In a sewing machine a loose shuttle is pushed to and fro by a carrier; positions are in mm from the needle's axis (x), the driver's centre line (y) and the table (z). The carrier slides along y on two 3.92 mm rods at x 7 and 15.5, z 66.5, and a steel driver is fixed to its face at x 19 by three M3 screws at y 7.5, −10 and −22, z 72.5, pushing with 16 N from as far as 31 mm below the rods, 400 strokes a minute. The shuttle is 35 mm long with its point at y 4.1, z 80, a flat side that must stay against a wall at x 0.55, and a round belly of 4.5 mm radius about x 4.55, z 77.8; a 0.2 mm thread loop must slip all round it. Room: y −37 to 13, z 61 to 82, but beyond x 14 only up to z 78, as a fixed tongue hangs there over the front of the stroke; 1,000 a year, oiled.

The push comes from below the rods, so the carrier tends to tilt and jam. Its two 4 mm bores are 44.9 mm long; with a friction of 0.15 a slider jams only if shorter than 2 x 0.15 x 31 = 9.3 mm.

The shuttle rests on a floor that slopes at 45 degrees, so its own weight leans it on the wall. Two horns push it in turn. One stands 0.3 mm behind the heel, and the other has a slanted face for the tapered nose. Above z 74.5 the carrier is cut back to 5 mm from the wall, and the loop passes there and through the gap at whichever horn is not pushing.

I mill it from cast iron, which slides well on steel with little oil, and leave it bare. The M3 holes are tapped 5.6 mm deep from the driver's side, above the rods.

The model, in CadQuery:

```python
"""Carrier. Its origin is the brief's: x from the needle's axis, y from the driver's centre line, z from the table."""

from math import cos, radians, sin
import cadquery as cq

PITCH = {1.6: 0.35, 2: 0.4, 2.5: 0.45, 3: 0.5, 4: 0.7, 5: 0.8, 6: 1, 8: 1.25}
MODULE = 1.5
RING_TEETH = 88
PINION_TEETH = 22
CENTRES = MODULE * (RING_TEETH - PINION_TEETH) / 2
LEAN = 2 * 360 / (RING_TEETH - PINION_TEETH)  # degrees by which the shaft that works the driver lies behind the handwheel's middle
LOWER_Y = CENTRES * sin(radians(LEAN))
PLATE_Z = 87
NEEDLE_Y = -3
POINT_Z = PLATE_Z - 7  # the shuttle's point passes 2 above the eye
RACE_X = 0.55
ROD = 4
RODS_X = (7, 15.5)
ROD_Z = 66.5
SHUTTLE_THROW = 22
SHUTTLE_START = 5.5
SHUTTLE_LENGTH = 35
BELLY = 4.5
POCKET_X = 4
POCKET_Z = -2.2
CARRIER_RIGHT = 19
CARRIER_TOP = 77.3
CARRIER_BACK = 11
ARM_SCREWS = [(y, 72.5) for y in (7.5, -10, -22)]
HORN_RIGHT, HORN_TOP, HORN_FOOT, CRADLE_SLOPE, CRADLE_ENDS = 12.8, 79, 74.5, 45, (-SHUTTLE_LENGTH - 0.3, -7)
SLOT_TO_POINT = NEEDLE_Y - SHUTTLE_START + SHUTTLE_THROW - LOWER_Y


def block(x0, x1, y0, y1, z0, z1):
    return cq.Workplane("XY", origin=(x0, y0, z0)).box(x1 - x0, y1 - y0, z1 - z0, centered=False)


CRADLE = cq.Plane(
    origin=(RACE_X + POCKET_X, SLOT_TO_POINT, POINT_Z + POCKET_Z),
    xDir=(cos(radians(CRADLE_SLOPE)), 0, sin(radians(CRADLE_SLOPE))),
    normal=(-sin(radians(CRADLE_SLOPE)), 0, cos(radians(CRADLE_SLOPE))),
)


def cradle():
    """The sloping floor between the horns, on which the shuttle leans against the race wall."""
    y0, y1 = CRADLE_ENDS
    return (
        cq.Workplane(CRADLE)
        .workplane(offset=-BELLY)
        .polyline([(-16, y0), (14, y0), (14, y1), (-16, y1)])
        .close()
        .extrude(10)
    )


def loop_room():
    """Beside the race wall, room for the thread's loop; its slant is the horn that meets the shuttle's nose."""
    return (
        cq.Workplane("XY", origin=(RACE_X, SLOT_TO_POINT, HORN_FOOT))
        .polyline([(-4, -43), (5, -43), (5, -14), (8.6, -9.3), (5, -4.7), (5, 12), (-4, 12)])
        .close()
        .extrude(10)
        .edges(">X")
        .fillet(1.7)
    )


front = SLOT_TO_POINT - SHUTTLE_LENGTH - 3
carrier = (
    block(RACE_X + 1, CARRIER_RIGHT, front, CARRIER_BACK, ROD_Z - 4, CARRIER_TOP)
    .union(block(RACE_X + 1, HORN_RIGHT, front, CARRIER_BACK, ROD_Z - 4, HORN_TOP))
    .cut(loop_room())
    .cut(cradle())
)

rods = (
    cq.Workplane("XZ", origin=(0, CARRIER_BACK, 0))
    .pushPoints([(x, ROD_Z) for x in RODS_X])
    .circle(ROD / 2)
    .extrude(CARRIER_BACK - front)
)
carrier = carrier.cut(rods)

carrier = (
    carrier.copyWorkplane(cq.Workplane("YZ", origin=(CARRIER_RIGHT, 0, 0)))
    .pushPoints(ARM_SCREWS)
    .cboreHole(3 - PITCH[3], 3, 5.6, 5.6 + 2 * PITCH[3])
)

result = carrier
```
